Behind the customer's fascia, two posts on the mechanism's front plate steady it. Each has to offer a bracket on the fascia's back a seat 36 mm in front of the plate and a peg of 10 mm diameter, 6 mm long, beyond it.

The plate is 6 mm thick and has a 6.6 mm hole for each post. An M6 × 16 screw comes through from behind. At one of the posts a cable clip 2 mm thick lies under its head as well. A cable tie goes through the plate close by, and the edge of its hole is 7.5 mm from the post's axis.

If a hand slips off the crank, take its 200 N sideways on one peg. The posts stay on when the fascia is removed. They stand indoors. Please plan for 4,000 a year.

Seat and peg are two steps of one turned piece: 13.5 mm in diameter for 36 mm, then 10 mm for the last 6 mm. The thicker part is as wide as its neighbour comfortably allows, with 0.75 mm left to the tie's hole. A wide foot is worth having, because a single screw holds the post upright.

200 N at the middle of the peg, 39 mm from the plate, makes 7.8 N m. At the foot, hollowed by the thread, that is 7,800 / 232 = 34 MPa. Inside its chamfers the foot bears on a ring of 11.9 mm outside and 6.6 mm inside: 77 mm², with a section modulus of 150 mm³. To keep its edge from lifting, the screw must clamp with 7,800 × 77 / 150 = 4.0 kN. An M6 of class 8.8 gives about 8 kN at 10 N m.

The M6 thread is 13 mm deep. The screw enters by 10 mm, or by 8 mm over the cable clip, so one post serves both places. Free-cutting 11SMnPb30 is strong enough for this and quick to turn. Both ends have 0.8 mm chamfers, and the post is zinc plated.

CAD program (FreeCAD, mm):

```python
"""Fascia post."""

import math
import FreeCAD as App
import Part
from FreeCAD import Vector

G14, G14_PITCH = 13.16, 1.337  # pipe thread G1/4
THREADS = {3: (0.5, 2.5), 4: (0.7, 3.3), 5: (0.8, 4.2), 6: (1, 5), 8: (1.25, 6.8), 10: (1, 9), G14: (G14_PITCH, 11.8), 20: (1, 19)}  # pitch, tap drill
DRILL_POINT = 140


def profile(*points):
    """Half section (radius, z) to revolve."""
    corners = [Vector(r, 0, z) for r, z in points]
    return Part.Face(Part.makePolygon(corners + corners[:1]))


def stepped(start, *steps, bore=0, edge=0.5):
    """Half section of a turned piece: from z = start, (diameter, to z) for each step; both ends chamfered."""
    rise = math.copysign(edge, steps[-1][1] - start)
    points, z = [], start
    for d, end in steps:
        points += [(d / 2, z), (d / 2, end)]
        z = end
    if edge:
        points = [(points[0][0] - edge, start), (points[0][0], start + rise), *points[1:-1], (points[-1][0], z - rise), (points[-1][0] - edge, z)]
    return profile((bore / 2, start), *points, (bore / 2, z))


def tapped(part, d, face, depth, *places):
    """Blind thread from the face at that height, downward if depth is negative. The tap drill runs on for three pitches."""
    (pitch, core), up = THREADS[d], math.copysign(1, depth)
    floor = abs(depth) + 3 * pitch
    tip = floor + core / 2 / math.tan(math.radians(DRILL_POINT / 2))
    half = profile(*[(r, face + up * z) for r, z in ((0, 0), (d / 2 + 0.3, 0), (d / 2, 0.3), (d / 2, abs(depth)), (core / 2, abs(depth)), (core / 2, floor), (0, tip))])
    hole = half.revolve(Vector(0, 0, 0), Vector(0, 0, 1), 360)
    for place in places or [(0, 0)]:
        part = part.cut(hole.translated(Vector(*place)))
    return part


post = stepped(0, (13.5, 36), (10, 42), edge=0.8).revolve(Vector(0, 0, 0), Vector(0, 0, 1), 360)
post = tapped(post, 6, 0, 13)

result = post
Part.show(result)
```
